This is the inboard half of a drone arm's folding joint; 1800 a year. The arm folds sideways by 120°.

Set z along the arm, outward, from the hinge axis, and y sideways toward the hinge:

- inner arm: carbon tube, 40 mm outside, ending at z −30, also held by a 4 mm rivet at z −66;
- hinge: upright coiled spring pin, 5 × 24, at y 16;
- other half: a tongue 12 wide and 11 across round the pin, and a face that butts at z 0 for y below 4;
- locking sleeve: bore 45.6, with an inner lip of 43.3 that pulls outward at z −28; unlocked, it slides 30 inboard;
- its O-ring: 43 × 1.5;
- through the middle: an 8 mm hose, two 4.5 mm leads, one of 2.5.

Full thrust bends the joint with 53 N m. Spray and grit get everywhere.

The joint bends with 53 N m, yet everything must fit inside a 45.6 mm sleeve. Thin sections under load call for 7075-T6. Most of it is round, so I turn it, then mill the knuckle, and hard anodise it for wear.

The socket is 43 mm outside and 40.3 inside, and takes 53 mm of tube for bonding. Anodising closes that bore by about 0.05 mm, which leaves 0.125 mm round the tube, where epoxy wants about 0.1; a 40.1 mm bore would leave only 0.025 mm. The wall is still 1.35 mm. At z −28 it steps up to a 45.4 mm nose. That shoulder is what the sleeve's lip pulls on. The O-ring's groove is 43 mm across, so the sleeve squeezes the cord from 1.5 to 1.3 mm.

Two lugs, each 5.9 mm wide, leave a 12.2 mm gap for the tongue, and the pin is a press fit in their bores. The coiled pin needs 5.00 to 5.12 mm, so I drill them 5.1 mm, and anodising closes them to about 5.05; drilled 5 mm, they would end at about 4.95, too small for it. The lugs are rounded, so no corner sweeps the leads as the arm folds. Beside them the nose is cut back 9.5 mm to clear the other knuckle.

The way for hose and leads is 28 mm across, set 3 mm away from the pin, so they bend gently. Its mouth is chamfered 1 mm on the butting face. On the pin's side, toward which they bend, the edge lies 9.5 mm back, and left sharp it could chafe them. There the chamfer is 0.6 mm, because 1 mm would cut 0.2 mm into the feet of the lugs.

The part in CadQuery (millimetres):

```python
"""Fork socket."""

import cadquery as cq

PIN_Y = 16
PIN_BORE = 5.1  # within 5 H12 once it is anodised
PIN_L = 24
SOCKET_D, SOCKET_BORE, NOSE_D, FOLD_BORE, LIGHT_BORE = 43, 40.3, 45.4, 21, 36  # the socket's bore leaves room for glue once it is anodised
FOLD_WAY, FOLD_WAY_Y, FOLD_WAY_LEAD = 28, -3, 1  # the way for leads and hose lies away from the pin, so that they bend gently
PIN_SIDE_LEAD = 0.6  # the chamfer of its edge on the pin's side, which stays clear of the lugs' feet
FORK_L, FORK_SEAT, COLLAR_X = 83, -30, -28
THREADED_SEAT = 18
KNUCKLE = 5.5
KNUCKLE_ROUND = 5
KNUCKLE_ROOM = 9.5
FORK_GAP = 12.2
BUTT_Y = 4
LOCK_RING_X = -25
LOCK_RING_BORE = 43
LOCK_GROOVE_W = 2
SLEEVE_FROM = -32
LOCK_TRAVEL = 30
RIVET_HEAD = 8.4
RIVET_HOLE = 4.1
RIVET_X = (SLEEVE_FROM - LOCK_TRAVEL - RIVET_HEAD / 2, 44)  # the inner one stops the sleeve


def turned(points):
    """The round piece about z, from the (radius, z) points of its half section."""
    return cq.Workplane("XZ").polyline(points).close().revolve(360, (0, 0, 0), (0, 1, 0))


FORK_PROFILE = [(SOCKET_BORE / 2 + 0.5, -FORK_L), (SOCKET_D / 2 - 0.4, -FORK_L), (SOCKET_D / 2, 0.4 - FORK_L), (SOCKET_D / 2, COLLAR_X), (NOSE_D / 2, COLLAR_X),
                (NOSE_D / 2, LOCK_RING_X - LOCK_GROOVE_W / 2), (LOCK_RING_BORE / 2, LOCK_RING_X - LOCK_GROOVE_W / 2), (LOCK_RING_BORE / 2, LOCK_RING_X + LOCK_GROOVE_W / 2), (NOSE_D / 2, LOCK_RING_X + LOCK_GROOVE_W / 2),
                (NOSE_D / 2, KNUCKLE), (FOLD_BORE / 2, KNUCKLE), (FOLD_BORE / 2, -12.5), (LIGHT_BORE / 2, -16), (LIGHT_BORE / 2, FORK_SEAT), (SOCKET_BORE / 2, FORK_SEAT), (SOCKET_BORE / 2, 0.5 - FORK_L)]
FORK_FLAT = 13
lugs = [(s * (PIN_L + FORK_GAP) / 4, (PIN_L - FORK_GAP) / 2) for s in (-1, 1)]
lug_places = [(x, PIN_Y) for x, _ in lugs]
rivet_z = RIVET_X[0]

# what the chamfer takes off the way's edge on the pin's side
lead = cq.Workplane(
    obj=cq.Solid.makeCone(
        FOLD_WAY / 2 + PIN_SIDE_LEAD - 2, FOLD_WAY / 2 + PIN_SIDE_LEAD, 2, pnt=cq.Vector(0, FOLD_WAY_Y, -KNUCKLE_ROOM - 2)
    )
).cut(cq.Workplane().box(60, 60, 60).translate((0, BUTT_Y - 30, 0)))

half = turned(FORK_PROFILE)

# down to the butting face
half = half.cut(
    cq.Workplane().rect(60, 60)
    .pushPoints(lug_places).rect(lugs[0][1], 2 * KNUCKLE)
    .extrude(10)
)

# room for the other half's knuckle
half = half.cut(
    cq.Workplane().pushPoints([(0, (BUTT_Y + 30) / 2)]).rect(60, 30 - BUTT_Y)
    .pushPoints(lug_places).rect(lugs[0][1], 2 * KNUCKLE)
    .extrude(-KNUCKLE_ROOM)
)
half = half.cut(cq.Workplane().box(60, 10, 2 * FORK_FLAT).translate((0, PIN_Y + KNUCKLE + 5, 0)))

# the lugs are round, so that no corner sweeps the leads
knuckle = (
    cq.Workplane("YZ").center(PIN_Y, 0)
    .rect(2 * KNUCKLE, 2 * KNUCKLE).extrude(PIN_L, both=True)
    .edges("|X").fillet(KNUCKLE_ROUND)
)
half = half.cut(
    cq.Workplane("YZ").center(PIN_Y, KNUCKLE + 0.2)
    .rect(2 * KNUCKLE + 2, 2 * KNUCKLE).extrude(PIN_L, both=True)
    .cut(knuckle)
)

half = half.cut(cq.Workplane().center(0, FOLD_WAY_Y).circle(FOLD_WAY / 2).extrude(THREADED_SEAT, both=True))
half = (
    half.edges("%CIRCLE")
    .filter(lambda e: abs(e.radius() - FOLD_WAY / 2) < 0.01 and abs(e.Center().z) < 0.01)
    .chamfer(FOLD_WAY_LEAD)
)
half = half.cut(lead)

half = half.cut(cq.Workplane("YZ").center(PIN_Y, 0).circle(PIN_BORE / 2).extrude(30, both=True))
half = half.cut(
    cq.Workplane("YZ", origin=(-SOCKET_D / 2, 0, rivet_z)).circle(RIVET_HOLE / 2).extrude(5, both=True)
)

result = half
```
